This hollow pinion turns a robot's wrist drive through a right angle, at 1:1, while a second drive shaft runs through its middle. All positions count from the point where the axes cross. The mating bevel has 24 straight teeth of module 2. Two angular-contact bearings, 35 × 55 × 10 mm, stand at 44 to 54 and 80 to 90 mm, each with a 0.5 mm shim on its outer side. A sleeve with 32 internal spline teeth of module 1 and a 30 mm bore begins at 95.5 mm, and the next shaft starts at 129 mm. The inner shaft's bearings, 24 mm across and 5 mm wide, sit inside the pinion at 24 to 29 and 122 to 127 mm; its own bevel teeth reach back to 18.5 mm. The pinion is fitted through a 52 mm hole. It bears 19 N·m at peak and about 1,750 rpm, in grease. Yearly need: 400.

The 24 teeth of module 2 have a tip diameter of 50.8 mm, which passes the 52 mm hole. Their front face lies at 19.5 mm, 1 mm behind the inner bevel. That leaves a face of only 6.4 mm, so the teeth see about 200 MPa in bending at peak torque. I therefore choose 16MnCr5, turned, with milled teeth, case-hardened and polished; the bearing seats and journals are ground.

A 41 mm shoulder carries the front shim. Between the two 35 mm seats the shank drops to 34 mm, so the front bearing slides easily over it. A groove behind the rear seat holds a circlip, and the shim beneath it sets the preload.

The 21 mm bore opens to 24 mm at both ends for the inner bearings. Ahead of the spline, a 29 mm neck lets the hob run out. Its wall is still 4 mm, and torsion there is about 5.5 MPa.

The model, in CadQuery:

```python
"""J5 bevel pinion."""

import math
import cadquery as cq

CENTRE = (0, 0)
PLAY = 0.04  # off the diameter of spigots and sliding shafts
PRESS = 0.02  # on the diameter of bearing seats, m5 and N7
LIGHT_PRESS = 0.011  # on seats up to 24 across, k6 and M6
LEAD_IN = 0.5


def polar(radius, angle, at=CENTRE):
    return at[0] + radius * math.cos(math.radians(angle)), at[1] + radius * math.sin(math.radians(angle))


TUBE_SPLINE = (1, 32, 0.04)  # module, teeth, backlash
J5_MITRE = (2, 24, 19.5, 0.08)  # module, teeth, front, backlash; front: the flat face, from the cones' apex
J5_BEVEL_PINION_STEPS = (  # start, outside, inside
    J5_MITRE[2],
    [(41, 43.5), (35 + PRESS, 54), (34, 80), (35 + PRESS, 90.4), (33, 92), (35 - PLAY, 95), (29, 107), (34, 127)],
    [(24, 29), (21, 122), (24 - LIGHT_PRESS, 127)],
)
J5_BEVEL_SPLINE = (107, 127)


def stepped(start, steps, side, first=True):
    """One side of a turned profile, with its outer corners chamfered; side is 1 outside and -1 in a bore."""
    points = []
    for k, (d, end) in enumerate(steps):
        begin = steps[k - 1][1] if k else start
        for z, way, other in ((begin, 1, k - 1), (end, -1, k + 1)):
            beside = 0 <= other < len(steps)
            drop = side * (d - steps[other][0]) / 2 if beside else 9 * (first or way < 0)
            is_groove = beside and other and steps[other][1] - steps[other - 1][1] < 2
            corner = [(d / 2 - side * LEAD_IN, z), (d / 2, z + way * LEAD_IN)] if drop > 1.6 and not is_groove else [(d / 2, z)]
            points += corner[::way]
    return points


def turned(steps, head):
    """Revolves a stepped piece about z; head is the rim of a bevel gear at its start."""
    start, outside, inside = steps
    outside = [*head, *stepped(head[-1][1], outside, 1, False)]
    inside = stepped(start, inside, -1)
    return cq.Workplane("XZ").polyline(outside + inside[::-1]).close().revolve(360, (0, 0), (0, 1))


def half_tooth(radius, module, teeth, backlash):
    """Half the angle, in degrees, that a 20 degree involute tooth takes up at a radius."""
    pressure, pitch_radius = math.radians(20), module * teeth / 2
    roll = math.acos(min(1, pitch_radius * math.cos(pressure) / radius))
    thickness = module * math.pi / 2 - backlash
    return math.degrees(thickness / 2 / pitch_radius + math.tan(pressure) - pressure - math.tan(roll) + roll)


def flank(gear, low, high, count=5):
    """(radius, half angle) up a flank, from low to high modules about the pitch circle."""
    module, teeth, backlash = gear
    radii = [module * (teeth / 2 + low + (high - low) * k / (count - 1)) for k in range(count)]
    return [(r, half_tooth(r, module, teeth, backlash)) for r in radii]


def cut_gaps(body, gap, teeth):
    """Cuts the gap on +x all round the body, half a pitch on."""
    gaps = cq.Workplane("XY").polarArray(0, 180 / teeth, 360, teeth).eachpoint(lambda loc: gap.moved(loc))
    return body.cut(gaps)


def hobbed(body, gear, span):
    """Cuts the gaps of a spur gear or spline; a tooth stands on +x."""
    module, teeth, _ = gear
    start, end = span
    left, right = [[polar(r, side * (180 / teeth - half)) for r, half in flank(gear, -1.25, 1.05, 7)] for side in (1, -1)]
    gap = (
        cq.Workplane("XY", origin=(0, 0, start))
        .spline(left)
        .lineTo(left[-1][0] + module, 0)
        .lineTo(*right[-1])
        .spline(right[-2::-1], includeCurrent=True)
        .close()
        .extrude(end - start)
    )
    return cut_gaps(body, gap.val(), teeth)


def cone_distance(mitre):
    module, teeth, _, _ = mitre
    return module * teeth / math.sqrt(2)


def mitre_rim(mitre):
    """Face cone and back cone of a 45 degree bevel gear whose apex is the origin."""
    module, _, front, _ = mitre
    tip, heel = [((cone_distance(mitre) + h) / math.sqrt(2), (cone_distance(mitre) - h) / math.sqrt(2)) for h in (module, -1.8 * module)]
    return [(tip[0] * front / tip[1], front), tip, heel]


def mitre_flank(mitre, height, side=1):
    """A point of the gap on +x, at the back cone, height modules above the pitch cone. Flanks run straight to the apex."""
    module, teeth, _, backlash = mitre
    radius, teeth = cone_distance(mitre) + height * module, teeth * math.sqrt(2)
    angle = (180 / teeth - half_tooth(radius, module, teeth, backlash)) * math.sqrt(2)
    return cq.Vector(*polar(radius / math.sqrt(2), side * angle), (2 * cone_distance(mitre) - radius) / math.sqrt(2))


def mitre_teeth(body, mitre):
    """Cuts the gaps of a bevel gear; a tooth stands on +x."""
    pitch_line, sections = cq.Vector(1, 0, 1).normalized(), []
    for distance in (0.55 * cone_distance(mitre), 1.1 * cone_distance(mitre)):
        rays = [[mitre_flank(mitre, -1.25 + 0.4 * k, side) for k in range(7)] for side in (1, -1)]
        left, right = [[ray * (distance / ray.dot(pitch_line)) for ray in side] for side in rays]
        sections.append(
            cq.Wire.assembleEdges(
                [
                    cq.Edge.makeSpline(left),
                    cq.Edge.makeLine(left[-1], right[-1]),
                    cq.Edge.makeSpline(right[::-1]),
                    cq.Edge.makeLine(right[0], left[0]),
                ]
            )
        )
    gap = cq.Solid.makeLoft(sections, True)
    return cut_gaps(body, gap, mitre[1])


steps = J5_BEVEL_PINION_STEPS
mitre = J5_MITRE
spline = TUBE_SPLINE
span = J5_BEVEL_SPLINE

pinion = turned(steps, mitre_rim(mitre))
pinion = mitre_teeth(pinion, mitre)
pinion = hobbed(pinion, spline, span)

result = pinion
```
